- Last gear before the reducer that swings a robot for loads of 130 kg about its upright axis.
- Datum: the reducer's input face, on the swing axis. The face is 160 mm across, with a spigot 115.96 mm in diameter and 6 mm high, and six M8 threads, 18 deep, on a 136 mm circle.
- Driven by an idler of module 3, 38 teeth, 20° pressure angle, whose axis is 177 mm away and whose teeth stand 0 to 20 mm above the datum.
- A fixed cable tube 95 mm across passes through the middle.
- Room: 40 mm above the datum, screw heads included.
- Peak torque 285 N m, both ways; up to 780 rpm, in grease.
- Yearly need: 400.

A centre distance of 177 mm at module 3 leaves 2 × 177 / 3 − 38 = 80 teeth. At the 240 mm pitch circle the peak torque makes 285 / 0.12 = 2,400 N. Over the idler's full 20 mm that is 2,400 / (20 × 3) × 2.2 = 88 MPa at the tooth root, which carburised 16MnCr5 bears easily. The hard flanks are there for wear under constant reversal.

The gear is a plain ring, since a web would save little at this width. Its 116 mm bore slips over the spigot, with a 0.5 mm lead-in on the lower edge, and leaves the cable tube free. Six 9 mm holes take the M8 screws. I turn it from a rolled ring, hob and carburise it, then grind bore and flanks so that the teeth run true to the spigot.

CAD program (CadQuery, mm):

```python
"""Centre gear."""

import math
import cadquery as cq

LEAD_IN = 0.5
CLEAR = {3: 3.4, 4: 4.5, 5: 5.5, 6: 6.6, 8: 9, 10: 11, 12: 13.5, 16: 17.5, 20: 22}

SWING_MODULE = 3
SWING_TEETH = (20, 38, 80)
SWING_FACE = 20
CENTRE_GEAR_BOLTS = (6, 8, 136)


def flank(module, teeth, backlash):
    """One involute flank from root to tip, as (radius, radians from the tooth's middle); 20 degrees pressure angle."""
    pitch, angle = module * teeth / 2, math.radians(20)
    base, root, tip = pitch * math.cos(angle), pitch - 1.25 * module, pitch + module

    def half(radius):
        roll = math.acos(min(base / radius, 1))
        return (math.pi * module / 2 - backlash) / (2 * pitch) + math.tan(angle) - angle - math.tan(roll) + roll

    return [(r, half(r)) for r in (root, (root + tip) / 2, tip)]


def toothed(side, teeth):
    """The outline of a gear with that flank; a tooth lies on +x."""
    step = 2 * math.pi / teeth
    (root, root_half), (middle, middle_half), (tip, tip_half) = side

    def point(radius, angle):
        return (radius * math.cos(angle), radius * math.sin(angle))

    gear = cq.Workplane("XY").moveTo(*point(root, -root_half))
    for k in range(teeth):
        a = k * step
        gear = (
            gear
            .threePointArc(point(middle, a - middle_half), point(tip, a - tip_half))
            .threePointArc(point(tip, a), point(tip, a + tip_half))
            .threePointArc(point(middle, a + middle_half), point(root, a + root_half))
            .threePointArc(point(root, a + step / 2), point(root, (k + 1) % teeth * step - root_half))
        )
    return gear.close()


BACKLASH = 0.05

CENTRE_GEAR_BORE = 116

count, size, bolt_circle = CENTRE_GEAR_BOLTS

result = (
    toothed(flank(SWING_MODULE, SWING_TEETH[2], BACKLASH), SWING_TEETH[2])
    .extrude(SWING_FACE)
    # bore, with a lead-in at the bottom
    .faces(">Z").workplane(origin=(0, 0, SWING_FACE))
    .hole(CENTRE_GEAR_BORE)
    .edges(cq.selectors.NearestToPointSelector((0, 0, 0)))
    .chamfer(LEAD_IN)
    # bolt circle; the first hole stands half a pitch from the x axis
    .faces(">Z").workplane(origin=(0, 0, SWING_FACE))
    .polarArray(bolt_circle / 2, 180 / count, 360, count)
    .hole(CLEAR[size])
)
```
